Top plate of an outdoor positioner: six legs carry it, and it carries a 200 kg payload. Heights are from its underside, angles about its axis.

- Six 56 mm feet below, paired at 90°, 210° and 330°, 226 mm outward and 30.5 mm either side. Each takes four M5 × 25 screws from above (5.5 mm in the foot) at (0, −19), (±19, 1.5), (0, 13), outward and away from its twin; 4 mm dowels, 5 mm proud, at ±(14, 14).
- Each foot's central air vent, 10 mm across flats and 5 mm proud, must breathe.
- Payload: flat flange; M8 on radius 224 mm at 0, 60, 150, 180, 240, 330°; 6 mm dowels at 70, 170, 250, 350°. M8 lifting eyes on radius 198 mm above the foot pairs.
- Rain skirt, inside radius 258 mm, from 43 mm below the underside to 67 mm above it, round the payload's flange: M4 screws at height 20.5 mm, at 1.8, 45.9, 90, 134.1, 178.2° from 120° and 300°. At the same angles, M4 × 30 screws with 2.2 mm heads pass down at radius 247.5 mm.
- Label 40 × 38 × 0.2 mm; middle opening at least 340 mm.
- 25 a year.

Inside the skirt, nothing may stand above the top face, because the payload's flange lies on it. At 26 mm thick, the M5 heads sink into 6.5 mm counterbores with 19.5 mm of metal under them. The skirt-lug screws sit in notches 2.4 mm deep, and the label in a bed of 0.3 mm. The screws' heads are 2.2 mm high, so they end 0.2 mm below the face. In notches of 2.2 mm they would end level with it, and a notch milled 0.1 mm shallow could leave its head proud. The notches leave 1.1 mm of metal over the skirt's M4 threads.

The vents would be shut off by a flat underside. Each gets a pocket 14 mm wide and 7 mm deep, and a groove 1.5 mm deep that runs 32 mm from the foot's centre. The foot's radius is 28 mm, so the groove opens just beyond it, behind the skirt.

The payload threads are 16 mm deep, two diameters, and stay blind. The outside is 516 mm, to fit the skirt, and the opening 376 mm.

I turn the ring from 6061-T6 plate, then drill and mill it and plate it with nickel. Without holes it weighs 6.9 kg.

The part in build123d (millimetres):

```python
"""Moving ring."""

from build123d import *

LOCATE = 0.02
PITCH = {2: 0.4, 2.5: 0.45, 3: 0.5, 4: 0.7, 5: 0.8, 8: 1.25}  # coarse threads
FINE = 1  # pitch of all larger threads
BASE_T = 25
APERTURE = 376
RING_D, RING_T, RING_Z = 516, 26, 293
PAIRS = (270, 30, 150)  # pairs of feet at the legs' lower ends; the pairs under this ring lie midway
PAYLOAD_R, PAYLOAD_M, PAYLOAD_DEEP = 224, 8, 16
PAYLOAD_ANGLES = (0, 60, 150, 180, 240, 330)  # three opposite pairs
EYE_R = 198  # M8 for lifting eyes
DOWEL_D, DOWEL_ANGLES = 6, (70, 170, 250, 350)
VENT_ROOM = 14
VENT_DEEP = 7
AIRWAY_L, AIRWAY_W, AIRWAY_DEEP, AIRWAY_ANGLE = 32, 4, 1.5, -30  # opens under the moving ring, behind the shield
LABEL_L = 40
LABEL_W = 38
LABEL_R = 215
LABEL_ANGLE = 120
LABEL_BED, LABEL_SUNK = (LABEL_L + 2, LABEL_W + 2), 0.3  # keeps it below the payload
SHIELD_T = 2
SHIELD_GAP = 0.6
SEAM_Z = 305
SEAMS, SHIELD_END = (120, 300), 1.8
SHIELD_ANGLES = [SHIELD_END + k * (180 - 2 * SHIELD_END) / 4 for k in range(5)]
UPPER_ROW = 8.2
SHIELD_M = 4
SHIELD_HOLE = 5
RIM_DEEP = 7.5
LUG_SCREW_R = 247.5
NOTCH_L, NOTCH_W, NOTCH_DEEP, NOTCH_CORNER = 13, 8.5, 2.4, 2  # sinks the 2.2 high screw heads below the payload
FOOT_R = 226
FOOT_OFF = 30.5
FOOT_SCREWS = ((0, -19), (19, 1.5), (-19, 1.5), (0, 13))
FOOT_GRIP = 19.5
FOOT_HOLE = 5.5
FOOT_SINK = 10
FOOT_DOWELS = ((14, 14), (-14, -14))
FOOT_DOWEL_D = 4
DOWEL_DEEP = 8
BOXES = (210, 330, 90)  # angles of the foot pairs under this ring, where the lifting eyes go
BOX_HOLE = 4.5
UP = (Align.CENTER, Align.CENTER, Align.MIN)
DOWN = (Align.CENTER, Align.CENTER, Align.MAX)
OVER = Rot(X=180)


def polar(r, angles, z=0):
    return [Rot(Z=a) * Pos(r, 0, z) for a in angles]


def radial(r, angle, z):
    """A place on a round face, its z pointing outward."""
    return Rot(Z=angle) * Pos(r, 0, z) * Rot(Y=90)


def tap_drill(m):
    return round(m - PITCH.get(m, FINE), 2 if m < 3 else 1)


def drill_depth(m, thread):
    return thread + 2 * PITCH.get(m, FINE)


def tapped(m, thread, drilled=None):
    Cylinder(m / 2, thread, align=DOWN, mode=Mode.SUBTRACT)
    Cylinder(tap_drill(m) / 2, drilled or drill_depth(m, thread), align=DOWN, mode=Mode.SUBTRACT)


def countersink(d):
    Cone(d / 2 - SHIELD_T, d / 2 + SHIELD_T, 2 * SHIELD_T, mode=Mode.SUBTRACT)


def on_sole(hand, spots):
    return [Pos(x, hand * y) * OVER for x, y in spots]


HANDS = (-1, 1) * 3
FEET = [Rot(Z=a) * Pos(FOOT_R, hand * FOOT_OFF, BASE_T) for a in PAIRS for hand in (-1, 1)]
HEADS = [Rot(Z=a + 60 * hand) * Pos(FOOT_R, -hand * FOOT_OFF, RING_Z) * OVER for a in PAIRS for hand in (-1, 1)]
HEAD_BOLTS = [head * at * Pos(Z=FOOT_GRIP) for head, hand in zip(HEADS, HANDS) for at in on_sole(hand, FOOT_SCREWS)]
BASE_DOWELS, RING_DOWELS = [[foot * at * OVER for foot, hand in zip(feet, HANDS) for at in on_sole(hand, FOOT_DOWELS)] for feet in (FEET, HEADS)]
ON_RING = Pos(Z=-RING_Z)
VENTS = [ON_RING * head * OVER for head in HEADS]
AIRWAYS = [vent * Rot(Z=-hand * AIRWAY_ANGLE) * Pos(X=AIRWAY_L / 2) for vent, hand in zip(VENTS, HANDS)]
LABEL = Rot(Z=LABEL_ANGLE) * Pos(LABEL_R, 0, RING_T - LABEL_SUNK)
RIM_ANGLES = [seam + a for seam in SEAMS for a in SHIELD_ANGLES]
UPPER_SCREW_Z = SEAM_Z + SHIELD_GAP / 2 + UPPER_ROW
PAYLOAD_HOLES = polar(PAYLOAD_R, PAYLOAD_ANGLES, RING_T) + polar(EYE_R, BOXES, RING_T)

with BuildPart() as ring:
    Cylinder(RING_D / 2, RING_T, align=UP)
    Hole(APERTURE / 2)
    with Locations([ON_RING * at for at in HEAD_BOLTS]):
        Hole(FOOT_HOLE / 2)
        Cylinder(FOOT_SINK / 2, RING_T, align=UP, mode=Mode.SUBTRACT)
    with Locations([ON_RING * at for at in RING_DOWELS]):
        Hole((FOOT_DOWEL_D + LOCATE) / 2, DOWEL_DEEP)
    with Locations(VENTS):
        Cylinder(VENT_ROOM / 2, VENT_DEEP, align=UP, mode=Mode.SUBTRACT)
    with BuildSketch(*AIRWAYS):
        Rectangle(AIRWAY_L, AIRWAY_W)
    extrude(amount=AIRWAY_DEEP, mode=Mode.SUBTRACT)
    with BuildSketch(LABEL):
        RectangleRounded(*LABEL_BED, NOTCH_CORNER)
    extrude(amount=LABEL_SUNK, mode=Mode.SUBTRACT)
    with Locations(PAYLOAD_HOLES):
        tapped(PAYLOAD_M, PAYLOAD_DEEP)
    with Locations(polar(PAYLOAD_R, DOWEL_ANGLES)):
        Hole(DOWEL_D / 2)
    with BuildSketch(*polar(LUG_SCREW_R, RIM_ANGLES, RING_T)):
        RectangleRounded(NOTCH_L, NOTCH_W, NOTCH_CORNER)
    extrude(amount=-NOTCH_DEEP, mode=Mode.SUBTRACT)
    with Locations(polar(LUG_SCREW_R, RIM_ANGLES)):
        Hole(BOX_HOLE / 2)
    with Locations([radial(RING_D / 2, a, UPPER_SCREW_Z - RING_Z) for a in RIM_ANGLES]):
        tapped(SHIELD_M, RIM_DEEP, RING_D / 2 - LUG_SCREW_R)
        countersink(SHIELD_HOLE)

result = ring.part
```
